A hardened steel shaft, 10 mm across, runs inside a steel tube with a 13 mm bore and a 28 mm outside. Its two end bearings are 963 mm apart. Shaft and tube each turn at up to 2,960 rpm, at times in opposite directions. In a robot's forearm this pair must not whirl, so a support is wanted half way along. It has to be pushed in from one end, must then neither creep nor turn in the tube, and gets grease only at assembly. The tube's wall may be drilled and tapped from outside. We need 150 a year.

Between its end bearings alone, the shaft whirls at (π/2) × (0.010 / 4) × 5,120 / 0.963² = 22 turns a second, about 1,300 rpm, far below its working speed. A support in the middle halves the span and lifts this to about 5,200 rpm.

Only 1.5 mm lies between shaft and tube. Of rolling bearings, a bare needle cage of 10 × 13 mm would fit, but its needles need a hardened and ground track half way down the tube's bore, so I use a plain bush of phosphor bronze that runs in grease. It is turned, bored and parted from rod. The outside is 12.85 mm, so that it slides down the long bore without jamming. The bore is 10.1 mm, which steadies the shaft without gripping it. At 20 mm, its length is twice the shaft's diameter.

A 4.1 mm hole goes straight across the middle. Two M4 screws through the tube's wall end in it and keep the bush from moving or turning.

The part in FreeCAD (millimetres):

```python
"""Steady bush."""

import FreeCAD as App
import Part
from FreeCAD import Vector

BUSH_D = 12.85
BUSH_BORE = 10.1
BUSH_L = 20
BUSH_PEG = 4.1
BUSH_CHAMFER = 0.3

profile = [
    Vector(BUSH_BORE / 2, 0, 0),
    Vector(BUSH_D / 2, 0, 0),
    Vector(BUSH_D / 2, 0, BUSH_L - BUSH_CHAMFER),
    Vector(BUSH_D / 2 - BUSH_CHAMFER, 0, BUSH_L),
    Vector(BUSH_BORE / 2 + BUSH_CHAMFER, 0, BUSH_L),
    Vector(BUSH_BORE / 2, 0, BUSH_L - BUSH_CHAMFER),
]
outline = Part.Face(Part.makePolygon(profile + profile[:1]))
piece = outline.revolve(Vector(0, 0, 0), Vector(0, 0, 1), 360)

# The peg hole goes through both walls
peg_hole = Part.makeCylinder(BUSH_PEG / 2, 2 * BUSH_D, Vector(-BUSH_D, 0, BUSH_L / 2), Vector(1, 0, 0))

result = piece.cut(peg_hole)
Part.show(result)
```
